Tools are bolted to and taken off a robot's last joint through this piece, which must present the standard face ISO 9409-1-31.5-4-M5: 40 mm h8 outside, a 20 mm H7 recess 6 mm deep, four M5 threads on a 31.5 mm circle and a 5 mm H7 pin hole. With that face as zero, the reducer's turning output lies 11 mm behind, 55 mm in diameter, with eight M3 threads on a 48 mm circle and a 3 mm dowel at radius 24; the reducer's fixed case begins 4 mm further back. Tools may overhang the 40 mm rim down to 3 mm behind the face. Expect 7 kg of tool and load, 23 N m of peak twist and 1.1 kN sideways in a collision, and plan for 2,000 a year.

Only 11 mm separate the reducer from the standard face, and both bolt patterns must fit in it. C45 gives the M5 threads steel to bite on through many tool changes. The piece is turned from both sides, then drilled, reamed and tapped, and blackened.

A 60 mm disc, 7 mm thick, lies on the output, and the 40 mm spigot rises from it. The disc's rim reaches 2.5 mm back over the 55 mm output and centres on it, staying 1.5 mm clear of the fixed case.

The M3 heads are sunk below the disc's surface, which lies 4 mm behind the face, so overhanging tools clear them. Peak twist asks little of them: 23 N m / 0.024 m / 8 = 120 N each. The dowel fixes the angle, and a notch in the disc's rim shows the joint's zero.

The M5 threads run right through, for the longest grip the thickness allows.

The part in build123d (millimetres):

```python
"""Tool flange."""

import math
from collections import namedtuple
from build123d import *

FLANGE_X = 90
LEAD_IN = 0.5
SLIDE = 0.02
PITCH = {3: 0.5, 4: 0.7, 5: 0.8, 6: 1, 8: 1.25, 10: 1.5, 12: 1.75, 27: 2}
CLEAR = {3: 3.4, 4: 4.5, 5: 5.5, 6: 6.6, 8: 9, 10: 11, 12: 13.5}
CAP_HEAD = {3: (5.5, 2.5), 4: (7, 3), 5: (8.5, 4), 6: (10, 5), 8: (13, 6), 10: (16, 8), 12: (18, 10)}  # ISO 4762: head, key
WASHER = {4: (4.3, 9, 0.8), 5: (5.3, 10, 1), 8: (8.4, 16, 1.6), 10: (10.5, 20, 2)}  # ISO 7089, 300 HV
SYNC_W = 4  # a pair of notches lines up at the zero of each axis
Gear = namedtuple("Gear", "od flange body length pilot pilot_h pcd n m out out_t out_pcd out_n out_m spline shaft hollow tip in_pcd in_m")
GEAR_2 = Gear(160, 14, 127, 54, 128, 6, 144, 12, 8, 90, 20, 68, 8, 10, 102, 19, 0, 0, 118, 5)
GEAR_6 = Gear(75, 7, 62, 13, 58, 16, 68, 8, 3, 55, 10, 48, 8, 3, 36, 8, 0, 0, 49, 3)
DOWEL_PRESS = 0.02
DOWEL_PLAY = 0.1
DOWEL, SMALL_DOWEL = (6, 16), (3, 8)
FLANGE_D, FLANGE_RECESS, FLANGE_PCD, FLANGE_PIN, FLANGE_DISC = 40, (20, 6), 31.5, 5, (58, 7)  # ISO 9409-1-31.5-4-M5
ADAPTER_FOOT = 12


def level(axis, at):
    return {"X": Plane.YZ.offset(at), "Y": Plane.XZ.offset(-at), "Z": Plane.XY.offset(at)}[axis[-1]]


def spot(axis, at, point=(0, 0)):
    return level(axis, at).from_local_coords(tuple(point[:2]))


def sign(way):
    return -1 if way[0] == "-" else 1


def heading(way):
    return Vector(*(sign(way) * (way[-1] == axis) for axis in "XYZ"))


def seat(way, at, point=(0, 0), x=None):
    """The place of a part whose own z points along way."""
    return Plane(spot(way, at, point), x_dir=x or ((0, 1, 0) if way[-1] == "X" else (1, 0, 0)), z_dir=heading(way)).location


def ring(pcd, count, centre=(0, 0), start=0.5):
    turns = [math.tau * (k + start) / count for k in range(count)]
    return [(centre[0] + pcd / 2 * math.cos(t), centre[1] + pcd / 2 * math.sin(t)) for t in turns]


def leaning(centre, radius, angle):
    """The point at an angle from upright, positive forward."""
    return centre[0] + radius * math.sin(math.radians(angle)), centre[1] + radius * math.cos(math.radians(angle))


def laid(points, origin, angle):
    """Points or circles moved to an origin, with their u along a leaning angle."""
    du, dv = leaning((0, 0), 1, angle)
    return [(origin[0] + u * du - v * dv, origin[1] + u * dv + v * du, *r) for u, v, *r in points]


def arcs(circles, inset=0):
    """Start, middle and end of the band's arc on each circle."""
    leave = [math.atan2(b[1] - a[1], b[0] - a[0]) - math.acos((a[2] - b[2]) / math.dist(a[:2], b[:2])) for a, b in zip(circles, circles[1:] + circles[:1])]
    spans = [(leave[k - 1], (leave[k] - leave[k - 1]) % math.tau) for k in range(len(circles))]
    return [[(u + (r - inset) * math.cos(t + f * span), v + (r - inset) * math.sin(t + f * span)) for f in (0, 0.5, 1)] for (u, v, r), (t, span) in zip(circles, spans)]


def outline(circles, inset=0):
    with BuildSketch() as sketch:
        if len(circles) == 1:
            with Locations(circles[0][:2]):
                Circle(circles[0][2] - inset)
        else:
            bends = arcs(circles, inset)
            with BuildLine():
                for bend, following in zip(bends, bends[1:] + bends[:1]):
                    ThreePointArc(*bend)
                    Line(bend[2], following[0])
            make_face()
    return sketch.sketch


def polygon(corners):
    with BuildSketch() as sketch:
        with BuildLine():
            Polyline(*[c[:2] for c in corners], close=True)
        make_face()
        for corner in corners:
            if len(corner) > 2:
                fillet(sketch.vertices().sort_by_distance((*corner[:2], 0))[0], corner[2])
    return sketch.sketch


def pad(axis, shape, start, end, inset=0, mode=Mode.ADD):
    sketch = shape if isinstance(shape, Sketch) else outline(shape, inset)
    extrude(level(axis, start) * sketch, end - start, dir=heading(axis[-1]), mode=mode)


def turned(axis, profile, centre=(0, 0), mode=Mode.ADD):
    place = Plane(seat(axis[-1], 0, centre))
    section = Plane(place.origin, x_dir=place.x_dir, z_dir=-place.y_dir)
    revolve(section * polygon(profile), Axis(place.origin, place.z_dir), mode=mode)


class Pocket(namedtuple("Pocket", "way top floor circles name")):
    def solids(self):
        with BuildPart() as cut:
            pad(self.way, self.circles, self.floor, self.top)
        return [cut.part]


class Holes(namedtuple("Holes", "way top floor d points kind name")):
    """kind: drill, tap, ream, or flat for a counterbore."""

    @property
    def drill(self):
        return {"tap": round(self.d - PITCH.get(self.d, 0) + 0.01, 1), "ream": round(self.d - 0.2, 1)}.get(self.kind, self.d)

    @property
    def drilled(self):
        return abs(self.top - self.floor) + {"tap": 2 * PITCH.get(self.d, 0), "ream": 1}.get(self.kind, 0)

    def solids(self):
        depth, r = abs(self.top - self.floor), self.drill / 2
        pilot = [(r, -self.drilled), (r, -depth)] if self.drill != self.d else []
        with BuildPart() as cut:
            turned("Z", [(0, -self.drilled - 0.6 * r * (self.kind != "flat")), *pilot, (self.d / 2, -depth), (self.d / 2, 0), (0, 0)])
        return [seat(self.way, self.top, point) * cut.part for point in self.points]


class Fix(namedtuple("Fix", "way seat face m length points")):
    """A set of cap screws: the heads bear at seat, and the thread begins at face."""

    def clear(self, name, floor=None):
        return Holes(self.way, self.seat, (self.face if floor is None else floor) - sign(self.way) * 0.5, CLEAR[self.m], self.points, "drill", name)

    def clear_from_behind(self, name):
        return Holes("+-"[self.way[0] == "+"] + self.way[1], self.face, self.seat + sign(self.way) * 0.5, CLEAR[self.m], self.points, "drill", name)

    def sunk(self, name, top):
        return Holes(self.way, top, self.seat, CAP_HEAD[self.m][0] + 1, self.points, "flat", name)

    def tapped(self, name, floor=None):
        tip = self.seat - sign(self.way) * (self.length + 2 * PITCH[self.m])
        return Holes(self.way, self.face, tip if floor is None else floor - sign(self.way) * 2.5 * PITCH[self.m], self.m, self.points, "tap", name)

    def places(self):
        return [seat(self.way, self.seat, point) for point in self.points]

    def on_washers(self):
        return self._replace(seat=self.seat + sign(self.way) * WASHER[self.m][2])


def sync_notch(way, top, floor, centre, radius, angle, length=5):
    return Pocket(way, top, floor, laid([(radius + SYNC_W / 2 + out, 0, SYNC_W / 2) for out in (0, length)], centre, angle), "zero notch")


def out_dowel(gear):
    return DOWEL if gear.out_m > 6 else SMALL_DOWEL


def dowel_in_link(gear):
    """A belt-driven reducer comes closed, and no anvil reaches behind its output: its dowel is pressed into the link."""
    return gear not in (GEAR_2, GEAR_6)


def clocking(gear, way, top, floor, centre=(0, 0), angle=90):
    """The hole for the dowel in a reducer's output"""
    return Holes(way, top, floor, out_dowel(gear)[0] + (-DOWEL_PRESS if dowel_in_link(gear) else DOWEL_PLAY), [leaning(centre, gear.out_pcd / 2, angle)], "ream", "dowel hole")


def machine(cuts):
    add([solid for cut in cuts for solid in cut.solids()], mode=Mode.SUBTRACT)


GEAR_6_X = 66
OUT_6_Z, FLANGE_HOLE, PIN_DEPTH = GEAR_6_X + GEAR_6.length - FLANGE_X, 14, 7
OUT_6_FIX = Fix("+Z", OUT_6_Z + 3.5, OUT_6_Z, GEAR_6.out_m, 10, ring(GEAR_6.out_pcd, GEAR_6.out_n))
TOOL_FIX = Fix("+Z", ADAPTER_FOOT, 0, 5, 20, ring(FLANGE_PCD, 4))
FLANGE = [(FLANGE_HOLE / 2, OUT_6_Z), (GEAR_6.out / 2, OUT_6_Z), (GEAR_6.out / 2, OUT_6_Z - 2), (GEAR_6.out / 2 + LEAD_IN, OUT_6_Z - 2.5), (FLANGE_DISC[0] / 2 + 1, OUT_6_Z - 2.5), (FLANGE_DISC[0] / 2 + 1, OUT_6_Z + FLANGE_DISC[1] - 1),
          (FLANGE_DISC[0] / 2, OUT_6_Z + FLANGE_DISC[1]), ((FLANGE_D - SLIDE) / 2, OUT_6_Z + FLANGE_DISC[1]), ((FLANGE_D - SLIDE) / 2, -LEAD_IN), (FLANGE_D / 2 - LEAD_IN, 0),
          (FLANGE_RECESS[0] / 2 + LEAD_IN, 0), (FLANGE_RECESS[0] / 2, -LEAD_IN), (FLANGE_RECESS[0] / 2, -FLANGE_RECESS[1]), (FLANGE_HOLE / 2, -FLANGE_RECESS[1])]
FLANGE_CUTS = [Holes("+Z", 0, OUT_6_Z - 2, TOOL_FIX.m, TOOL_FIX.points, "tap", "tool threads"), Holes("+Z", 0, -PIN_DEPTH, FLANGE_PIN, [(FLANGE_PCD / 2, 0)], "ream", "pin hole"),
               OUT_6_FIX.sunk("screw seats", OUT_6_Z + FLANGE_DISC[1]), OUT_6_FIX.clear("screw holes"), clocking(GEAR_6, "+Z", OUT_6_Z + FLANGE_DISC[1], OUT_6_Z - 1, angle=180),
               sync_notch("+Z", OUT_6_Z + FLANGE_DISC[1], OUT_6_Z + 4, (0, 0), FLANGE_DISC[0] / 2 - 1, 90, 1)]

with BuildPart() as flange:
    turned("Z", FLANGE)
    machine(FLANGE_CUTS)

result = flange.part
```
